- This cover closes half of one end of a mobile robot's base, under the deck, and carries a lamp. It meets light knocks only.
- Datum: the middle of the deck's end edge, on its underside; x inward, y to the left, z down.
- Deck: edge at x = 0 and y = 250, corner radius 70. M4 countersunk screws come down through it at (10, 60), (10, 170) and (70, 240).
- The side panel starts at x = 80.5, outer face at y = 250, and hangs 92 mm. The other half-cover starts at y = -0.25.
- The floor plate lies at z = 80 to 84, and reaches x = 35 and y = 235, with a corner radius of 55.
- Lamp: 100 x 36 x 4, corner radius 6, centred at y = 128, z = 30; its lead leaves 20 mm outboard of its centre.
- Tinted strip: 140 x 30 x 2, centred at y = 0, z = 27, shared by both halves.
- Indoors; white, like the side panels; 100 a year.

A rounded, hollow corner at 100 a year doesn't pay for a mould, so it is laser-sintered in PA12 and painted. The skin is 3 mm thick. The back, the underside and the end at the middle are open, so the powder falls out and the floor plate has room.

The screws need more depth than the skin gives. A rim 8 mm thick and 19 wide runs along the top edge and takes three M4 heat-set inserts. Within the rim the top is open.

The lamp and the strip sit in recesses 1.5 mm deep with 0.3 mm round them. That leaves 1.5 mm of wall behind for the glue. A 6 mm hole passes the lamp's lead.

The cover is 92 mm deep, level with the side panel, and its lowest 22 mm draw in by 8. It stops 0.25 mm short of the middle, so the two halves never fight each other.

CAD program (CadQuery, mm):

```python
"""Left bumper. The origin is on the ground under the robot's middle, with x toward this end and z up; the brief's datum is at (370, 0, 330)."""

import cadquery as cq

BASE_L, BASE_W, BASE_R = 740, 500, 70
DECK_Z, DECK_T = 335, 5
SKIRT_H = 92
BUMPER_L = 80
BUMPER_WALL = 3
LAMP_Y, LAMP_W, LAMP_H, FASCIA_W = 128, 100, 36, 140

UNDER_DECK = DECK_Z - DECK_T
BUMPER_HOLES = [(BASE_L / 2 - 10, 60), (BASE_L / 2 - 10, 170), (BASE_L / 2 - BUMPER_L + 10, BASE_W / 2 - 10)]

LAMP_Z = UNDER_DECK - 12 - LAMP_H / 2
FASCIA_H, RECESS = 30, 1.5
FASCIA_Z = LAMP_Z + (LAMP_H - FASCIA_H) / 2
side = 1


def plan(inset, z):
    x, y = BASE_L / 2 - inset, BASE_W / 2 - inset
    r = BASE_R - inset
    return (
        cq.Workplane("XY", origin=(0, 0, z))
        .moveTo(BASE_L / 2 - BUMPER_L, side * 0.25)
        .lineTo(x, side * 0.25)
        .lineTo(x, side * (y - r))
        .tangentArcPoint((x - r, side * y), relative=False)
        .lineTo(BASE_L / 2 - BUMPER_L, side * y)
        .close()
    )


def loft(*plans):
    return cq.Solid.makeLoft([p.val() for p in plans], True)


def recess(y, z, width, height, radius):
    return (
        cq.Workplane("YZ", origin=(BASE_L / 2, y, z))
        .rect(width, height)
        .extrude(-RECESS)
        .edges("|X")
        .fillet(radius)
    )


foot, chin = UNDER_DECK - SKIRT_H, UNDER_DECK - SKIRT_H + 22

bumper = cq.Workplane(obj=loft(plan(8, foot), plan(0, chin), plan(0, UNDER_DECK)))
bumper = bumper.cut(
    loft(plan(8 + BUMPER_WALL, foot), plan(BUMPER_WALL, chin), plan(BUMPER_WALL, UNDER_DECK - 8))
)
bumper = bumper.cut(plan(19, UNDER_DECK).extrude(-8))

bumper = bumper.cut(recess(side * LAMP_Y, LAMP_Z, LAMP_W + 0.6, LAMP_H + 0.6, 6))
bumper = bumper.cut(recess(0, FASCIA_Z, FASCIA_W + 0.6, FASCIA_H + 0.6, 4))

bumper = bumper.cut(
    cq.Workplane("YZ", origin=(BASE_L / 2, side * (LAMP_Y + 20), LAMP_Z)).circle(6 / 2).extrude(-4)
)
bumper = bumper.cut(
    cq.Workplane("XY", origin=(0, 0, UNDER_DECK))
    .pushPoints([(x, side * y) for x, y in BUMPER_HOLES])
    .circle(5 / 2)
    .extrude(-8)
)  # heat-set inserts M4

result = bumper
```
